This part closes the rear of a robot's elbow housing and carries the motor that rolls the forearm by a toothed belt. Sizes are from the roll axis, y across and z up; angles run from +y toward +z.

- The housing has M5 threads at radius 98, at −42°, 15°, 75°, 175° and 222°, round a belt room 170 across.
- Motor axis: 84.7 from the roll axis, at 135°. Its pulley is 49 across, the driven one 72.
- The belt must go on, and be seen and tensioned, with the part in place.
- The motor's carrier has three M4 screws, 47 from the motor axis: one on the far side from the roll axis and two square to that line.
- A split guard has M4 screws at radius 59, ±55° and ±150° from the motor's direction.
- A cable clip needs an M5 thread at y −96, z −18.
- From 86 below the axis downward, the housing projects behind this face.
- Motor 2.8 kg, torque 2.4 N m. 1,000 a year.

Once the housing is shut, nobody can hold a nut behind this part. All that hangs on it must screw into the plate itself, and that sets its thickness: 8 mm of S235 gives an M4 thread twice its diameter. The motor's load is slight, with a belt pull of about 2.4 / 0.023 = 104 N.

The plate is laser cut and zinc plated. Five 5.5 holes match the housing. There are seven M4 threads for motor carrier and guard, and one M5 for the clip.

One opening joins a radius of 27 round the motor's axis to one of 50 round the roll axis. The motor pulley passes the first. The second leaves 14 mm all round the driven pulley, enough to lay the belt over it and watch it while it is tensioned. The lower edge runs 85 below the axis and clears the projecting housing by 1.

The model, in FreeCAD:

```python
"""Rear plate, drawn flat: x is the brief's y, and y is its z plus 200, so the roll axis is at (0, 200). The face at z = 8 lies on the housing."""

import math

import FreeCAD as App
import Part
from FreeCAD import Vector


def polar(radius, angle, centre=(0, 0)):
    return centre[0] + radius * math.cos(math.radians(angle)), centre[1] + radius * math.sin(math.radians(angle))


def about(centre, spots, angle=0):
    return [polar(v, angle + 90, polar(u, angle, centre)) for u, v in spots]


ELBOW_RISE = 200
BELT_PITCH = 3
ROLL_BELT = (48, 72, 117)


def pitch_radius(teeth):
    return teeth * BELT_PITCH / (2 * math.pi)


def belt_span(belt):
    free = (belt[2] - (belt[0] + belt[1]) / 2) * BELT_PITCH
    return (free + math.sqrt(free ** 2 - 8 * (pitch_radius(belt[1]) - pitch_radius(belt[0])) ** 2)) / 4


ROLL_MOTOR_ANGLE = 135
ROLL_MOTOR_AT = polar(belt_span(ROLL_BELT), ROLL_MOTOR_ANGLE, (0, ELBOW_RISE))
REAR_PLATE = 8
ROLL_PLATE_SPOTS = [(0, -47), (0, 47), (-47, 0)]
BELT_WAY = [(*ROLL_MOTOR_AT, 27), (0, ELBOW_RISE, 50)]
BELT_COVER_SPOTS = [polar(59, angle) for angle in (55, 150)]
REAR_FACE_FOOT = 114

ROLL_AT = (0, ELBOW_RISE)
BELT_COVER_SCREWS = about(ROLL_AT, [(u, side * v) for side in (1, -1) for u, v in BELT_COVER_SPOTS], ROLL_MOTOR_ANGLE)
REAR_PLATE_SCREWS = [polar(98, a, ROLL_AT) for a in (-42, 15, 75, 175, 222)]
ROLL_PLATE_SCREWS = about(ROLL_MOTOR_AT, ROLL_PLATE_SPOTS, ROLL_MOTOR_ANGLE + 180)
FEEDER_CLIP_AT = (-96, 182)

corners = [(-110, REAR_FACE_FOOT + 1, 12), (72, REAR_FACE_FOOT + 1, 20), (110, 160, 90),
           (110, 246, 100), (46, 310, 100), (-110, 312, 14)]
holes = [(5.5, REAR_PLATE_SCREWS)]  # (diameter, spots)
taps = [(4, ROLL_PLATE_SCREWS + BELT_COVER_SCREWS), (5, [FEEDER_CLIP_AT])]  # (thread, spots)


def closed(bends):
    """The face inside arcs (start, middle, end), joined by lines."""
    edges = []
    for bend, following in zip(bends, bends[1:] + bends[:1]):
        edges.append(Part.Arc(*bend).toShape())
        edges.append(Part.makeLine(bend[-1], following[0]))
    return Part.Face(Part.Wire(edges))


def outline(corners):
    """A polygon through (u, v, size): size rounds that corner."""
    points, bends = [Vector(u, v, 0) for u, v, size in corners], []
    for k, corner in enumerate(corners):
        here, size = points[k], corner[2]
        back = (points[k - 1] - here).normalize()
        on = (points[(k + 1) % len(points)] - here).normalize()
        half = back.getAngle(on) / 2
        reach = size / math.tan(half)
        middle = (back + on).normalize() * (size / math.sin(half) - size)
        bends.append((here + back * reach, here + middle, here + on * reach))
    return closed(bends)


def wrap(circles):
    """The outline that runs anticlockwise round circles (u, v, radius)."""
    discs, normals, bends = [(Vector(u, v, 0), r) for u, v, r in circles], [], []
    for (a, ra), (b, rb) in zip(discs, discs[1:] + discs[:1]):
        normals.append(math.atan2((b - a).y, (b - a).x) - math.acos((ra - rb) / (b - a).Length))
    for k, (centre, r) in enumerate(discs):
        swing = (normals[k] - normals[k - 1]) % math.tau
        bends.append(tuple(centre + Vector(math.cos(t), math.sin(t), 0) * r
                           for t in (normals[k - 1] + swing * f for f in (0, 0.5, 1))))
    return closed(bends)


t = REAR_PLATE
plate = outline(corners).extrude(Vector(0, 0, t))
cutters = [wrap(BELT_WAY).extrude(Vector(0, 0, t))]
for diameter, spots in holes + taps:
    for x, y in spots:
        cutters.append(Part.makeCylinder(diameter / 2, t, Vector(x, y, 0)))

result = plate.cut(cutters)
Part.show(result)
```
